The inner half of a wafer pod's door carries latch, seal and wafer cushion. Datum: middle of the door's outer face; y across, z up, depths inward.

- Door 365 x 307, corners 22; frame keys, in to y = ±178 at z = -125, must stop an upside-down door.
- Front panel 354 x 297, 2.5 thick, flush; its posts and hooks follow this part. Two pin sockets stand behind it, in to depth 12.8: a round one, 13.7 across, at y = 70, z = 105, and a long one, 15.7 x 13.7, at y = -70, z = -105.
- Two cams at y = ±129: hubs 22 across, turning 90° between stops; spring eyes 4.2 across at y = ±50.
- Four arms, 40 wide, at y = ±113, slide 7 along z.
- Four latch tips turn at y = ±109.5, z = ±146.9, depth 4.2, and swing out through the edge.
- Gasket foot 2.7 wide, barbs 3.6, on a 342 x 288 loop, facing a seat at depth 19.
- Cushion: 2.5 mm spine at depth 8, 4 mm eyes at z = -107, -57, -7, 53, 103.
- Gasket and cushion push outward with 45 N.
- Conductive; washed at 60 °C; 30,000 yearly.

So many seats in one plate call for injection moulding; carbon-filled polycarbonate lets charge from the cushion pass. The main walls are 2.5 to 3.2 mm, even enough to limit warp, since the gasket's groove must lie flat.

The latch sits in a well 10.5 mm deep under the panel. Behind the cushion the floor steps outward by 7.5 mm, which makes room for its fingers; the step's sides also stiffen the floor against the 45 N.

Twenty-two bosses take the panel's posts, and eight of them double as guides for the arms. A ring round each cam hub has a gap whose ends stop the cam. Ledges and the rim form the corners in which the tips turn, and slots in the rim let them out.

The gasket's 3.6 mm barbs grip a plain groove, 3 mm wide, by 0.3 mm a side, and five headed pins hold the cushion, so both can be renewed without tools. Beads of 0.2 mm at the groove's mouth would not come out of a mould: its walls, 1.5 mm thick and standing 1.7 clear of the floor, would have to bend by 0.2 mm, a strain of about 16% where this stiff polycarbonate bears about 2%. Nor would the pins' heads, 4.6 mm across on necks of 4.1, an undercut of 12%. So the pins are moulded plain, 4.1 mm across and 4.2 long, as the model has them, and one stroke of a hot die forms their ends into the 4.6 mm heads before the cushion goes on. Two lugs at z = 125 let the door in one way up only.

The model, in CadQuery:

```python
"""Door housing. x points outward and the door's outer face lies at x = 166, so a depth is 166 - x; y and z are the brief's."""

import cadquery as cq
from math import radians, sqrt, tan

DRAFT = 1
PLAY = 0.2    # running clearance a side
PRESS = 0.1   # interference of a pressed fit
FACE, DOOR_W, DOOR_H, DOOR_R = 166, 365, 307, 22
KEY_Y = 129
PIN_HOLE = (70, 105)
PIN_D = 9.3
SILL_Y = 70
DOOR_KEY_Z = 125
DOOR_T, RIM_T, DOOR_BACK, HUMP, HUMP_X = 2.5, 3.2, 150.5, (84, 270), 158
FLOOR, LID = DOOR_BACK + DOOR_T, FACE - DOOR_T
PANEL = [(177, 108), (172, 113), (172, 144.5, 12), (142, 144.5), (138, 148.5)]
GUIDE_Y, GUIDE_Z, POST_D, POST_BOSS = 109.5, (49.5, 121.5), 4, 8
POSTS = [(72, -16.5), (-72, 16.5)] + [(a * y, b * z) for y, z in [(57, 143), (163, 134), (170, 32), *((GUIDE_Y, z) for z in GUIDE_Z)] for a in (1, -1) for b in (1, -1)]
HOOKS = [(0, s * PANEL[-1][1], s * 90) for s in (1, -1)] + [(s * PANEL[0][0], z, 90 - s * 90) for s in (1, -1) for z in (83, 32, -32, -83)]    # y, z, bearing
HOOK_W = 8
HOOK_L = 8
LEAD_INS = [(a * SILL_Y, s * DOOR_H / 2, s * 90) for a in (1, -1) for s in (1, -1)] + [(s * DOOR_W / 2, z, 90 - s * 90) for s in (1, -1) for z in (50, -50)]
GASKET = (342, 288, 13)
GROOVE_W = 3
GROOVE_MOUTH, GROOVE_FLOOR = DOOR_BACK - 1.7, DOOR_BACK + 1
CUSHION_POSTS = (-107, -57, -7, 53, 103)
HUB_D = 22
ARM_X = 157
ARM_Y = 113
ARM_W = 40
TIP_X = 161.8
TIP_Y = GUIDE_Y
TIP_Z = 146.9
TIP_W = 36
BARREL_W = 9
JOURNAL_D, TRUNNION_D, TRUNNION_L, SEAT_PLAY = 3.6, 3, 4, 0.03
NOSE_Y = (TIP_W - BARREL_W) / 2
FORK_W = 11.4
ANCHOR_Y = 50
STOP_LUG = 3


def both_sides(corners):
    """Corners of a half outline, followed by their mirror images in the first axis."""
    return corners + [(c[0], -c[1], *c[2:]) for c in corners[::-1]]


def placed(shape, places):
    """Copies of a solid at those locations."""
    return cq.Workplane(obj=cq.Compound.makeCompound([shape.moved(place) for place in places]))


def blade(corners, root, draft=DRAFT):
    """A rib with that outline, root thick at its foot (v = 0) and thinner above."""
    flanks = [
        cq.Wire.makePolygon([cq.Vector(u, v, s * (root / 2 - v * tan(radians(draft)))) for u, v in corners], close=True)
        for s in (1, -1)
    ]
    return cq.Solid.makeLoft(flanks, True)


def rings(*sections):
    """A straight-sided loft along x through rounded rectangles (x, (width, height, radius), growth)."""
    sketches = [
        cq.Sketch().rect(w + 2 * grow, h + 2 * grow).vertices().fillet(max(r + grow, 1)).moved(cq.Location((0, 0, x)))
        for x, (w, h, r), grow in sections
    ]
    return cq.Workplane("YZ").placeSketch(*sketches).loft(ruled=True)


def turned(*corners):
    """A solid of revolution about z through corners (radius, z)."""
    return cq.Workplane("XZ").polyline(corners).close().revolve(360, (0, 0), (0, 1)).val()


def panel_outline(grow):
    """The panel's outline on the plane x = 0, grown all round."""
    corners = both_sides(PANEL + [(-c[0], *c[1:]) for c in PANEL[::-1]])
    wire = cq.Wire.makePolygon([cq.Vector(0, c[0], c[1]) for c in corners], close=True)
    y, z, radius = PANEL[2]
    wire = wire.fillet2D(radius, [v for v in wire.Vertices() if (abs(v.Y), abs(v.Z)) == (y, z)])
    return wire.offset2D(grow, "intersection")[0]


def panel_block(top, bottom, grow):
    """A drafted block with the panel's outline, grown all round at its top."""
    shrink = (top - bottom) * tan(radians(DRAFT))
    wires = [panel_outline(g).moved(cq.Location((x, 0, 0))) for x, g in ((top, grow), (bottom, grow - shrink))]
    return cq.Workplane(obj=cq.Solid.makeLoft(wires, True))


def rim_places(places=HOOKS):
    """At each place (y, z, bearing) under the panel, y points into the door and x out through its rim."""
    return [
        cq.Location((LID, y, z)) * cq.Location((0, 0, 0), (1, 0, 0), bearing) * cq.Location((0, 0, 0), (0, 0, 1), 90)
        for y, z, bearing in places
    ]


def rim_slots(length=5):
    """Openings in the housing's rim for the tips' noses, the arms' forks and the panel's hooks."""
    top = LID - PLAY
    hook = (
        cq.Workplane("XY")
        .box(length, LID - FLOOR - HOOK_L + PLAY, HOOK_W + 1, centered=(False, False, True))
        .translate((-0.5, HOOK_L - PLAY, 0))
    )
    slots = placed(hook.val(), rim_places())
    z = PANEL[-1][1] - 0.5 + length / 2
    for y, width, floor in [(0, FORK_W + 0.6, FLOOR)] + [(y, BARREL_W + 0.6, FLOOR - 1.5) for y in (NOSE_Y, -NOSE_Y)]:
        slots = slots.union(
            cq.Workplane("YZ", origin=(floor, 0, 0))
            .pushPoints([(a * TIP_Y + y, b * z) for a in (1, -1) for b in (1, -1)])
            .rect(width, length)
            .extrude(top - floor)
        )
    return slots


def gasket_groove():
    """Plain but for its draft, so that it leaves the mould; the gasket's barbs grip its flanks."""
    half = GROOVE_W / 2
    flank = [(GROOVE_FLOOR, half - 0.05), (GROOVE_MOUTH, half)]
    return rings(*[(x, GASKET, out) for x, out in flank]).cut(rings(*[(x, GASKET, -out) for x, out in flank]))


def door_well():
    """The room in the housing under the panel."""
    return panel_block(FACE, FLOOR, 0.3)


def floor_plane():
    return cq.Workplane("YZ", origin=(FLOOR, 0, 0))


def floor_cones(points, radius, height):
    """Slightly tapered posts on the floor."""
    return cq.Workplane(obj=cq.Compound.makeCompound([
        cq.Solid.makeCone(radius, radius - 0.12, height, cq.Vector(FLOOR, y, z), cq.Vector(1, 0, 0))
        for y, z in points
    ]))


def make_door_housing():
    body = (
        cq.Workplane("YZ", origin=(LID, 0, 0))
        .rect(DOOR_W, DOOR_H)
        .extrude(DOOR_T)
        .edges("|X")
        .fillet(DOOR_R)
    )
    body = body.union(panel_block(LID, DOOR_BACK, 0.3 + RIM_T)).cut(door_well())
    # The hump that makes room for the cushion
    body = body.union(rings((FLOOR, (*HUMP, 12), DOOR_T), (HUMP_X + DOOR_T, (*HUMP, 12), DOOR_T - 4)))
    body = body.cut(rings((DOOR_BACK, (*HUMP, 12), 1), (HUMP_X, (*HUMP, 12), -3)))
    # Pins for the cushion, as moulded; a hot die then forms the last 1.5 mm of each into a head 4.6 across
    r, long = (POST_D + PRESS) / 2, DOOR_T + PLAY + 1.5
    post = turned((0, 0), (r, 0), (r, long), (0, long))
    body = body.union(placed(post, [cq.Location((HUMP_X, 0, z), (0, 1, 0), -90) for z in CUSHION_POSTS]))
    # Walls of the gasket's groove
    outer, inner = [rings((DOOR_BACK, GASKET, grow), (GROOVE_MOUTH, GASKET, grow)) for grow in (GROOVE_W, -GROOVE_W)]
    body = body.union(outer.cut(inner)).cut(gasket_groove())
    # Ramps lead the lip into the frame, and two lugs at the top let the door in one way up only
    deep = LID - DOOR_BACK
    ramp = blade([(-3, 0), (0, 0), (-2.4, deep - 1), (-3, deep - 1)], DOOR_T)
    body = body.union(placed(ramp, rim_places(LEAD_INS)))
    lug = blade([(-8, 0), (0, 0), (-1, deep), (-8, deep)], RIM_T)
    body = body.union(placed(lug, rim_places([(s * DOOR_W / 2, DOOR_KEY_Z, 90 - s * 90) for s in (1, -1)])))
    # Bosses for the panel's posts; eight of them also guide the arms
    body = body.union(floor_cones(POSTS, POST_BOSS / 2, LID - FLOOR))
    body = body.cut(floor_plane().pushPoints(POSTS).circle(POST_D / 2).extrude(LID - FLOOR))
    # Cam pivots, spring posts and the arms' slideways
    hubs = (
        floor_plane()
        .pushPoints([(KEY_Y, 0), (-KEY_Y, 0)])
        .circle(HUB_D / 2 + PLAY + 2)
        .circle(HUB_D / 2 + PLAY)
        .extrude(3)
    )
    # The cam's lug swings in this gap, whose ends stop it
    gap_y = KEY_Y + (HUB_D - STOP_LUG) / sqrt(2)
    gaps = floor_plane().pushPoints([(gap_y, 0), (-gap_y, 0)]).polygon(4, HUB_D * sqrt(2)).extrude(3)
    body = body.union(hubs.cut(gaps))
    # This collar takes the panel's round socket but not its long one, so the panel fits one way
    body = body.union(
        floor_plane().pushPoints([PIN_HOLE]).circle(PIN_D / 2 + 4).circle(PIN_D / 2 + 2.4).extrude(3)
    )
    body = body.union(floor_cones([(ANCHOR_Y, 0), (-ANCHOR_Y, 0)], POST_D / 2, LID - FLOOR - PLAY))
    body = body.union(
        floor_plane()
        .pushPoints([(a * ARM_Y + b * (ARM_W - 7) / 2, c * 92) for a in (1, -1) for b in (1, -1) for c in (1, -1)])
        .rect(1.6, 90)
        .extrude(ARM_X - PLAY - FLOOR, taper=DRAFT)
    )
    # Each tip turns in the corner between the rim and four ledges
    for span, d in ((FORK_W + 3.3, JOURNAL_D), (TIP_W + TRUNNION_L, TRUNNION_D)):
        body = body.union(
            floor_plane()
            .pushPoints([(a * TIP_Y + b * span / 2, c * TIP_Z) for a in (1, -1) for b in (1, -1) for c in (1, -1)])
            .rect(2.3, 6)
            .extrude(TIP_X - d / 2 - SEAT_PLAY - FLOOR, taper=DRAFT)
        )
    return body.cut(rim_slots())


result = make_door_housing()
```
